Please design the wall that closes the bottom of an outdoor meter box and carries its cover. Measure from the centre of its outer face, and forward from the outside of the box's back.

- **Box:** 327 mm wide inside, back 1.5 thick, front edges at 127.
- **Cover:** lies on those edges. Its slot, 28 wide, runs from 2 below to 1.5 above your outer face, and the cover hangs by it: 2 kg plus a 300 N pull. More than 3 mm of sag frees its top.
- **Latch:** a 1.5 mm plate, 129.6 to 131.1 forward, swings down through your part and needs 18.5 of width. Its rivet's tail, 4.8 across, sits 28 to the right and 4.5 up, and reaches back to 126.
- **Conduits:** three places for trade sizes 1-1/4 to 3 (holes 44.0, 50.4, 62.7, 75.4, 91.3). The outer two must clear a 108 mm locknut. Add a 7 mm earth wire entry.

Outdoors, 60,000 a year.

The wall has to be both a conduit plate and a beam for the cover. Galvanised steel 1.5 mm thick, pressed, does both and welds to the box by 16 mm flanges at the sides and back.

The hasp is the wall's own metal, 26 wide, running 9 mm past the box's front. Its slot is 18.5 x 4 for the 1.5 mm latch. The front edge turns in as a 24 mm sill, which stiffens it against the cover's pull. The hasp's metal leaves a window 14.5 high in the sill, so 9.5 mm runs on unbroken above it. A second window, 9 x 10, clears the rivet's tail.

The knockouts are 107 apart, which leaves an outer locknut just inside the side flanges. Neighbours can't both take trade size 3. Discs and rings are sheared 1.45 mm in alternating directions and hang on ties 3 mm wide, to be broken out from the middle.

The model, in CadQuery:

```python
"""Bottom wall. Outer face on z = 0; -y points to the cover."""

import cadquery as cq

T, R = 1.5, 1.5                       # sheet, inner bend radius
BEND = T + R
WIDTH = 330
DEPTH = 127
BOTTOM_H = DEPTH - 0.5
LAP = 16
KNOCKOUTS = (91.3, 75.4, 62.7, 50.4, 44)
KO_PITCH, KO_Z = 107, 58.5                            # a trade size 3 locknut, 108 across, clears the weld flanges
KO_SHEAR, TIE_W, TIE_L = T - 0.05, 3, 3               # rings are sheared until they part between the ties, and not pressed back
EARTH_KO, EARTH_KO_AT = 7, (53.5, 13)
HASP_W, HASP_H, HASP_R = 26, 9, 3.5
HASP_SLOT_W, HASP_SLOT_H, HASP_SLOT_Z = 18.5, 4, 3.2
SILL = 24                                             # the cover hangs on the hasp, so the wall's front edge turns in as a beam
HASP_WINDOW, RIVET_WINDOW = (HASP_W + 4, 14.5), (9, 10)               # the hasp is cut out of the sill, which also clears the rivet's tail
PIVOT = (28, 4.5)
SILL_WINDOWS = [(0, *HASP_WINDOW), (PIVOT[0], *RIVET_WINDOW)]


def bent(plane, left, right, left_h, right_h):
    """Section of a sheet with both edges bent up, from its outer faces and the heights of its flanges."""
    return (
        plane.moveTo(left, left_h)
        .lineTo(left, BEND)
        .tangentArcPoint((BEND, -BEND))
        .lineTo(right - BEND, 0)
        .tangentArcPoint((BEND, BEND))
        .lineTo(right, right_h)
        .lineTo(right - T, right_h)
        .lineTo(right - T, BEND)
        .tangentArcPoint((-R, -R))
        .lineTo(left + BEND, T)
        .tangentArcPoint((-R, R))
        .lineTo(left + T, left_h)
        .close()
    )


def knockout(sizes, t):
    """Rings sheared out and back in turn. Each hangs on four ties, the middle disc on two, a lone disc on one."""
    rings = cq.Workplane("XY").circle(sizes[0] / 2 + TIE_L).extrude(t)
    for i, d in enumerate(sizes):
        inner, outer = (0, -KO_SHEAR) if i % 2 else (-KO_SHEAR, 0)
        hole = cq.Workplane("XY").circle(d / 2).extrude(2 * t, both=True)
        disc = cq.Workplane("XY", origin=(0, 0, inner)).circle(d / 2).extrude(t)
        ramp = (
            cq.Workplane("XZ", origin=(0, TIE_W / 2, 0))
            .polyline([(-TIE_L / 2, inner), (TIE_L / 2, outer), (TIE_L / 2, outer + t), (-TIE_L / 2, inner + t)])
            .close()
            .extrude(TIE_W)
        )
        ties = cq.Workplane("XY").polarArray(d / 2, 0, 360, 4 if d > sizes[-1] else min(2, len(sizes)))
        rings = (
            rings.cut(hole)
            .union(disc)
            .cut(ties.box(TIE_L, TIE_W, 4 * t))
            .union(ties.eachpoint(ramp.val()))
        )
    return rings


def add_knockouts(wall, t=T):
    for sizes, places in ((KNOCKOUTS, [(x, KO_Z) for x in (-KO_PITCH, 0, KO_PITCH)]), ((EARTH_KO,), [EARTH_KO_AT])):
        rings = knockout(sizes, t)
        spots = cq.Workplane("XY").pushPoints([(x, -z) for x, z in places])
        wall = (
            wall.cut(spots.circle(sizes[0] / 2 + TIE_L).extrude(2 * t, both=True))
            .union(spots.eachpoint(rings.val()))
        )
    return wall


def hasp():
    tab = (
        cq.Workplane("XY", origin=(0, -DEPTH, 0))
        .rect(HASP_W, 2 * HASP_H)
        .extrude(T)
        .edges("|Z")
        .fillet(HASP_R)
    )
    slot = (
        cq.Workplane("XY", origin=(0, -DEPTH - HASP_SLOT_Z, 0))
        .rect(HASP_SLOT_W, HASP_SLOT_H)
        .extrude(T)
    )
    return tab.cut(slot)


side = WIDTH / 2 - T
wall = bent(cq.Workplane("XZ", origin=(0, -T - BEND, 0)), -side, side, LAP, LAP).extrude(BOTTOM_H - T - 2 * BEND)
wall = wall.union(bent(cq.Workplane("YZ"), -BOTTOM_H, -T, SILL, LAP).extrude(side - BEND, both=True))
for x, w, h in SILL_WINDOWS:
    wall = wall.cut(
        cq.Workplane("XY", origin=(x, -BOTTOM_H, 0)).box(w, 2 * BEND, h, centered=(True, True, False))
    )
wall = wall.union(hasp())
wall = add_knockouts(wall)

result = wall
```
